A robot carries two sealed batteries flat on the floor of its body. Each needs a holder that keeps it in place on rough ground and when the robot lies on its side.

Measured from the middle of the battery and the floor:

- Battery: 151 mm long, 94 mm wide, 65 mm high, 2.05 kg.
- Terminals and their connectors are on one long side, from 41 to 69 mm toward one end. They must stay free.
- A foam pad, 80 × 32 mm and 6 mm thick, lies on top and is squeezed to 4 mm.
- M5 screws come up through the floor 62 mm to each side, with locknuts 8 mm across flats.
- The cover's underside is at 73.16 mm.
- Load: the battery's weight, 20 N, in any direction.
- 400 a year.

Only 8.2 mm lies between battery and cover, and the squeezed pad takes 4 of it. A thin folded strap fits: in 1.9 mm 5052-H32 it stands 70.9 mm high and leaves 2.3 mm.

The blank is a laser-cut cross. One arm, 38 mm wide, runs over the battery and down both long sides to feet that reach 22 mm outward, with 5.5 mm holes for the M5 screws. Its edge is 19 mm from the middle, so the connectors, which begin at 41 mm, stay free. The other arm, 25 mm wide, runs lengthways and ends in two tabs folded down over the battery's ends. Without them only friction would stop it from sliding lengthways.

I leave 0.6 mm of play at each side and end, so the strap drops on by hand; the pad takes up the height. The edges are tumbled, since cables pass close by.

The part in OpenSCAD (millimetres):

```openscad
// Battery bracket. A strap over the battery with a foot on each side, and a spine with a tab at each end; it stands on z = 0.

$fn = 96;
eps = 0.1;

BATTERY_L = 151;
BATTERY_W = 65;
BATTERY_H = 94;
BRACKET_T = 1.9;
BRACKET_R = 1.9;
BRACKET_PLAY = 0.6;
STRAP_W = 38;
SPINE_W = 25;
BRACKET_FOOT = 22;
BRACKET_TAB = 18;
BRACKET_SCREW_X = 62;
PAD_SQUEEZED = 4;
BRACKET_H = BATTERY_W + PAD_SQUEEZED + BRACKET_T;
STRAP_X = BATTERY_H / 2 + BRACKET_PLAY + BRACKET_T;  // outside of the legs
SPINE_Y = BATTERY_L / 2 + BRACKET_PLAY + BRACKET_T;  // outside of the end tabs
CLEAR_M5 = 5.5;

// Outline with outer corners of radius r + t and inner corners of radius r.
module rounded(t, r) {
    offset(r = r + t) offset(delta = -r - t)
        offset(r = -r) offset(delta = r)
            children();
}

// Sheet of thickness t just inside the outline, with bends of inside radius r.
module sheet(t, r) {
    difference() {
        rounded(t, r) children();
        offset(delta = -t) rounded(t, r) children();
    }
}

// Section of a sheet folded to a U, standing on y = 0.
module channel(width, height, t, r) {
    intersection() {
        sheet(t, r)
            translate([-width / 2, 0]) square([width, 2 * height]);
        translate([-width, -height]) square([2 * width, 2 * height]);
    }
}

// Section of the strap: a U upside down, with a foot turned out at each leg.
module strap(t, r) {
    toe = STRAP_X + BRACKET_FOOT;
    intersection() {
        sheet(t, r) {
            union() {
                translate([-2 * toe, -toe]) square([4 * toe, toe + t]);
                translate([-STRAP_X, -toe]) square([2 * STRAP_X, toe + BRACKET_H]);
            }
        }
        translate([-toe, -1]) square([2 * toe, BRACKET_H + 2]);
    }
}

difference() {
    union() {
        rotate([90, 0, 0])
            linear_extrude(height = STRAP_W, center = true)
                strap(BRACKET_T, BRACKET_R);
        translate([0, 0, BRACKET_H])
            rotate([-90, 0, 90])
                linear_extrude(height = SPINE_W, center = true)
                    channel(2 * SPINE_Y, BRACKET_TAB, BRACKET_T, BRACKET_R);
    }
    for (x = [-BRACKET_SCREW_X, BRACKET_SCREW_X])
        translate([x, 0, -eps])
            cylinder(h = BRACKET_T + 2 * eps, r = CLEAR_M5 / 2);
}
```
